This pulley guides the ribbed side of a six-rib PK belt (3.56 mm pitch, 40° grooves) through a half turn on a car's tensioner. It takes 800 N at the hub. It turns on a sealed 6203 bearing, 40 mm outside diameter and 12 mm wide, centred on the belt. The belt must not climb off sideways, and the bearing must stay put for the car's life. A fixed shield of 36 mm diameter lies 9 mm below the belt's middle plane, and a 38 mm dust cover 8.5 mm above it. Running diameter is at least 55 mm. The engine bay reaches 120 °C. Output is 150,000 a year, at low cost.

Six accurate grooves are costly to cut and cheap to mould, so the pulley is injection moulded in PA6-GF30, with two slides forming the grooves. It is moulded round the bearing itself. Lips on both faces reach in to 18 mm radius and lock the outer ring, with no press fit to loosen when hot.

The ribs' tips stand at 70 mm diameter. Flanges of 77 and 73 mm keep the belt on, and the whole is 25.2 mm wide.

A solid body would sink and warp, so a 3 mm central web joins rim and hub. Eighteen ribs, 1.8 mm thick, stiffen it on both sides and carry the belt's pull into the hub. The web is central, so the 800 N acts in its plane. The lips end 7.8 mm from the middle, which leaves 1.2 mm to the shield and 0.7 mm to the cover.

CAD program (FreeCAD, mm):

```python
"""Grooved pulley."""

import FreeCAD as App
import Part
from FreeCAD import Vector
from math import radians, sin, tan

DRAFT = 1
BEARING_D = 40
BEARING_W = 12
GROOVES, PITCH, GROOVE_ANGLE, GROOVED_R = 6, 3.56, 40, 35  # ISO 9982 profile PK
GROOVED_W, FLANGE_R = 25.2, (38.5, 36.5)
LIP_R = 18


def outline(*corners):
    """A closed outline; a third number rounds that corner."""
    points = [Vector(c[0], 0, c[1]) for c in corners]
    edges = []
    start = points[-1]  # the last corner is sharp
    for before, point, after, corner in zip(points[-1:] + points, points, points[1:] + points[:1], corners):
        if len(corner) == 3:
            radius = corner[2]
            a = (before - point).normalize()
            b = (after - point).normalize()
            angle = a.getAngle(b) / 2
            setback = radius / tan(angle)
            enter, leave = point + a * setback, point + b * setback
            middle = point + (a + b).normalize() * (radius / sin(angle) - radius)
            edges.append(Part.LineSegment(start, enter).toShape())
            edges.append(Part.Arc(enter, middle, leave).toShape())
            start = leave
        else:
            edges.append(Part.LineSegment(start, point).toShape())
            start = point
    return Part.Face(Part.Wire(edges))


def turned(*corners):
    """An outline in (radius, z), revolved about z."""
    return outline(*corners).revolve(Vector(0, 0, 0), Vector(0, 0, 1), 360)


half, flank, seat = GROOVED_W / 2, tan(radians(GROOVE_ANGLE / 2)), BEARING_D / 2
tip = GROOVED_R + 0.7
root = tip - PITCH / 2 / flank
last = (GROOVES - 1) * PITCH / 2
grooves = [(root, k * PITCH / 2 - last, 0.4) if k % 2 == 0 else (tip, k * PITCH / 2 - last, 0.35) for k in range(2 * GROOVES - 1)]
low, high = FLANGE_R
side = [(29.6, half), (29, 1.5, 1), (seat + 3.2, 1.5, 1), (seat + 3, 7.8, 1), (LIP_R, 7.8), (LIP_R - 0.1, BEARING_W / 2), (seat, BEARING_W / 2)]
part = turned((low, -half), (low, -last - (low - root) * flank), *grooves, (high, last + (high - root) * flank), (high, half),
              *side, *[(r, -z, *rest) for r, z, *rest in reversed(side)])

rib = Part.Face(Part.makePolygon([
    Vector(seat + 2, -2, -6.5),
    Vector(30, -2, -10.5),
    Vector(30, -2, 10.5),
    Vector(seat + 2, -2, 6.5),
    Vector(seat + 2, -2, -6.5),
])).extrude(Vector(0, 4, 0))
thick = 1.8 / 2
thin = thick - half * tan(radians(DRAFT))
section = Part.Face(Part.makePolygon([
    Vector(seat, -thin, -half),
    Vector(seat, thin, -half),
    Vector(seat, thick, 0),
    Vector(seat, thin, half),
    Vector(seat, -thin, half),
    Vector(seat, -thick, 0),
    Vector(seat, -thin, -half),
]))
rib = rib.common(section.extrude(Vector(32 - seat, 0, 0)))
ribs = [rib.rotated(Vector(0, 0, 0), Vector(0, 0, 1), k * 360 / 18) for k in range(18)]
part = part.multiFuse(ribs).removeSplitter()

result = part
Part.show(result)
```
